- Side wall of the front half of a field robot's body. It ties floor, battery bay, deck and nose shelf together and carries the front cross tube.
- Datum: the cross tube's axis, x forward, z up.
- Tube: 40 mm, with a flange on four M6 bolts, 34 mm radius, at 45 degrees.
- M6 threads behind the plate: floor (-211, -1) and (-81, -1); bay wall x -178 at z 51, 132 and 228; deck (-126, 206) and (-84, 206); shelf (-26, 66) and (34, 66).
- Deck: top face at z 228, from x -153 to -61.
- An electrics box wider than the body fills the space above z 101 and ahead of x -36.
- The rear half's side plate ends at x -242; its top is at z 246.
- Load: 1,300 N vertically at the tube. Mud and stones.
- 10 a year. Weight matters.

This plate works in its own plane and needs no folds, so it is a flat laser-cut part. In 5 mm aluminium it weighs about 1.1 kg. A 3 mm steel plate of this outline would weigh 1.9 kg.

The outline follows its neighbours. The rear edge stands 2 mm from the next plate. The front is stepped: ahead of x -38 the top drops to z 101, so the box can sit across it. The lower front corner is cut back and rounded, which gives no sharp edge to catch on a stone. Along the deck the top edge stands 3 mm above the deck's face, and a shallow notch at the deck's rear end, 9 mm below that face, lets water run off.

The tube passes through a 41 mm hole with play, because its bolted flange carries and locates it. The 1,300 N therefore spreads over four M6 bolts. All thirteen screw holes are 6.6 mm, which takes up the scatter of the folded parts behind. Every hole is cut in the same laser run, and powder coat finishes it.

The model, in CadQuery:

```python
"""Front side plate, drawn flat: x forward, y up, from the robot's origin, which puts the cross tube's axis at (716, 269)."""

import math
import cadquery as cq

CLEAR = {3: 3.4, 4: 4.5, 5: 5.5, 6: 6.6, 8: 9, 10: 11, 12: 12.2}
FRONT_TUBE = (716, 269)
TUBE_D = 40
COLLAR_SCREW_R = 34
SIDE_T = 5
BODY_TOP, BODY_FOOT, SEAM, DECK_Z = 515, 168, 475, 497
BAY_REAR = 68
BAY_FRONT = 560
FLOOR_SCREW_Z = 268
FLOOR_SCREWS = (175, 340, 450, 505, 635)
BULKHEAD_SCREW = 22
BULKHEAD_SCREWS = (320, 401, 497)
DECK_SCREWS = [(590, 475), (632, 475)]
SHELF_X = (662, 768)
SHELF_SCREWS = [(690, 335), (750, 335)]
BOX_X = (680, 890)
BOX_Z = 370


def polar(radius, degrees, centre=(0, 0)):
    return centre[0] + radius * math.cos(math.radians(degrees)), centre[1] + radius * math.sin(math.radians(degrees))


def ring_of(radius, count, start=0, centre=(0, 0)):
    return [polar(radius, start + 360 * k / count, centre) for k in range(count)]


def plate(thickness, *points):
    """A plate with corners (x, y) or (x, y, radius)."""
    body = cq.Workplane("XY").polyline([p[:2] for p in points]).close().extrude(thickness)
    for x, y, radius in [p for p in points if len(p) > 2]:
        body = body.edges("|Z").edges(cq.selectors.NearestToPointSelector((x, y, thickness / 2))).fillet(radius)
    return body


def collar_screws(tube):
    return ring_of(COLLAR_SCREW_R, 4, 45, tube)


SIDE_SCREWS = ([(x, FLOOR_SCREW_Z) for x in FLOOR_SCREWS] + [(x, z) for x in (BAY_REAR + BULKHEAD_SCREW, BAY_FRONT - BULKHEAD_SCREW) for z in BULKHEAD_SCREWS]
               + DECK_SCREWS + SHELF_SCREWS)

nose, step = SHELF_X[1] + 2, BOX_X[0] - 2
part = plate(SIDE_T, (SEAM + 1, BODY_FOOT, 2), (700, BODY_FOOT, 30), (nose, 235, 30), (nose, BOX_Z, 3), (step, BOX_Z), (step, DECK_Z + 3, 40), (582, DECK_Z + 3, 3),
             (578, 488, 5),
             (554, 488, 5), (550, BODY_TOP, 3), (SEAM + 1, BODY_TOP, 2))

result = (
    part.faces(">Z").workplane(origin=(0, 0, 0))
    .pushPoints([FRONT_TUBE]).hole(TUBE_D + 1)
    .pushPoints([p for p in SIDE_SCREWS if p[0] > SEAM] + collar_screws(FRONT_TUBE)).hole(CLEAR[6])
)
```
